When staff shut a hand lever, this part pulls an exchangeable machine head against its support. All distances are from the lever's pivot, a 4 mm pin in a slot 8.4 mm wide. A 5 mm lock pin, pushed in by hand from the right, as seen from the lever, at 174.5 mm, holds the far end in the support. In between it runs through 8.2 mm bores, the last of which ends at 185.5 mm. A fixed 3 mm keeper pin, parallel to the other two pins, crosses at 17.8 mm, its axis 4 mm above the bore's axis. It must keep the part in the removed head with its far end turned ready for the lock pin, yet never carry the clamping force. Disc springs, squeezed 0.8 mm when the lever is shut, pull with up to 780 N, and closing the lever draws the part up to 0.53 mm toward the lever. Annual quantity: 300.

The load is plain tension through round bores, so the part is a round bar, 8 mm in diameter and 187.5 mm long. It is turned from stainless 303, then cross-drilled and milled. Its ends are chamfered 0.8 mm to find the bores.

The lever's pin has a 4.1 mm hole. The lock pin's hole is 5.6 mm, set at 174.22 mm so that its far side bears on the pin. This is the weakest section: 780 N / 9.5 mm² = 82 MPa.

A flat, 1.55 mm deep and 4.7 mm wide, clears the keeper pin. It stops the bar from turning or falling out. The bar can move 1.0 mm toward the lever before it touches the keeper, more than the 0.53 mm that clamping needs, so the force goes to the lock pin whenever that is in. If the lever is shut without it, the springs go slack after 0.8 mm, before the bar reaches the keeper. A play of 0.6 mm would do for clamping, but would then stop the bar on the keeper with the springs still squeezed 0.8 - 0.6 = 0.2 mm, about 780 N x 0.2 / 0.8 = 195 N.

With the lever open, the hole can lie 0.28 + 1.0 = 1.28 mm off the lock pin. A countersink to 7.8 mm catches 1.4 mm.

The part in CadQuery (millimetres):

```python
"""Draw bar. Z runs from the lever's pivot to the far end, X to the right as seen from the lever, and Y down.
LOCK_Y, KEEPER_Y, BLOCK_FRONT and CAM_FACE count from a line in the head, 91.5 from the pivot."""

import cadquery as cq

DRAW_D = 8
LOCK_Y = 83
LOCK_D = 5
PIVOT_D = 4
BLOCK_FRONT = -83
CAM_RISE = 1.7
CAM_R = 6.3
CAM_FACE = BLOCK_FRONT - 0.5
KEEPER_Y, KEEPER_D, KEEPER_PLAY = BLOCK_FRONT + 9.3, 3, (0.7, 1.0)  # a pin across a flat keeps the draw bar in, and its hole in line; the springs go slack within the second play

DRAW_L, KEEPER_AT = (y - (CAM_FACE - CAM_R - CAM_RISE) for y in (LOCK_Y, KEEPER_Y))
DRAW_FLAT, DRAW_FLAT_DEEP = (KEEPER_AT - KEEPER_D / 2 - KEEPER_PLAY[0], KEEPER_AT + KEEPER_D / 2 + KEEPER_PLAY[1]), KEEPER_D / 2 + 0.05
LOCK_HOLE_AT, LOCK_HOLE_D, LOCK_LEAD = DRAW_L - 0.28, LOCK_D + 0.6, 1.1  # it bears on the lock pin's far side

pivot_hole = cq.Workplane("YZ").circle((PIVOT_D + 0.1) / 2).extrude(DRAW_D, both=True)
lock_hole = cq.Workplane("YZ", origin=(0, 0, LOCK_HOLE_AT)).circle(LOCK_HOLE_D / 2).extrude(DRAW_D, both=True)
lock_lead = cq.Solid.makeCone(
    LOCK_HOLE_D / 2,
    LOCK_HOLE_D / 2 + LOCK_LEAD,
    LOCK_LEAD,
    pnt=cq.Vector(DRAW_D / 2 - LOCK_LEAD, 0, LOCK_HOLE_AT),
    dir=cq.Vector(1, 0, 0),
)
keeper_flat = (
    cq.Workplane("XY")
    .box(2 * DRAW_D, DRAW_D / 2 + DRAW_FLAT_DEEP, DRAW_FLAT[1] - DRAW_FLAT[0], centered=(True, False, False))
    .translate((0, -DRAW_D, DRAW_FLAT[0]))
)

bar = (
    cq.Workplane("XY", origin=(0, 0, -5))
    .circle(DRAW_D / 2)
    .extrude(DRAW_L + 8 + 5)
    .edges("%CIRCLE")
    .chamfer(0.8)
    .cut(pivot_hole)
    .cut(lock_hole)
    .cut(cq.Workplane(obj=lock_lead))
    .cut(keeper_flat)
)

result = bar
```
